We need the main beam of a fifth wheel hitch base, 1,000 a year. It lies across the truck between two upright end plates whose facing sides are 685.8 mm apart. Each plate is bent at its foot into a shelf, with a 6.35 mm inside bend radius, and the beam is welded onto both shelves.

Take the shelf top at mid-width as datum. Two nuts, 22 mm over their corners, sit on each plate 63.5 mm either side of the centreline, and the beam must pass between them. Its top may be no more than 55 mm up. A pivot box 85.7 mm wide is welded on top at mid-length.

The box brings 23.4 kN down, and 28 kN fore and aft acting 146 mm above the datum. Each plate has a 13.5 mm vent hole on the centreline, 30 mm up. The beam is coated after welding and lives in rain and salt.

The beam is bent by the weight and twisted by braking, so I want a closed section. A stock 4 x 2 x 1/4 in tube in S355, laid flat, is 50.8 mm high and 101.6 mm wide, which passes between the nuts.

The weight bends it by about 23.4 kN x 686 mm / 4 = 4.0 kN·m, or some 155 MPa. Braking bends it sideways by 28 kN x 686 mm / 4 = 4.8 kN·m, or 120 MPa, and twists each half by 14 kN x 121 mm = 1.69 kN·m, which is only about 32 MPa of shear in a closed tube.

Sawing is the only operation. Both ends are cut 7 degrees off square: the top reaches the plates, while the bottom edge stops 6.2 mm short and so clears the bend radius. A square end would foul it. The slant also leaves the lower corners open, so that water can run out.

The model, in OpenSCAD:

```openscad
// Cross tube: x along it, z up, with the origin at its centre, 25.4 mm above the shelf tops.

$fn = 96;

IN = 25.4;
PLATE = IN / 4;
BODY_W = 27.5 * IN;
TUBE_L = BODY_W - 2 * PLATE;
TUBE_W = 4 * IN;
TUBE_H = 2 * IN;
TUBE_R = 3 / 8 * IN;
TUBE_BEVEL = 7;
TUBE_WALL = IN / 4;
eps = 0.1;

module rounded_rect(w, h, r) {
    offset(r = r)
        square([w - 2 * r, h - 2 * r], center = true);
}

module tube() {
    rotate([90, 0, 90])
        linear_extrude(height = TUBE_L + 2 * eps, center = true)
            difference() {
                rounded_rect(TUBE_W, TUBE_H, TUBE_R);
                rounded_rect(TUBE_W - 2 * TUBE_WALL, TUBE_H - 2 * TUBE_WALL, TUBE_R - TUBE_WALL);
            }
}

// the slanted ends clear the bends of the end plates; their lower corners stay open and drain the tube
module ends() {
    slant = tan(TUBE_BEVEL);
    top = TUBE_L / 2 + eps * slant;
    bottom = TUBE_L / 2 - (TUBE_H + eps) * slant;
    z = TUBE_H / 2 + eps;

    rotate([90, 0, 0])
        linear_extrude(height = 2 * TUBE_W, center = true)
            polygon([[-bottom, -z], [bottom, -z], [top, z], [-top, z]]);
}

intersection() {
    tube();
    ends();
}
```
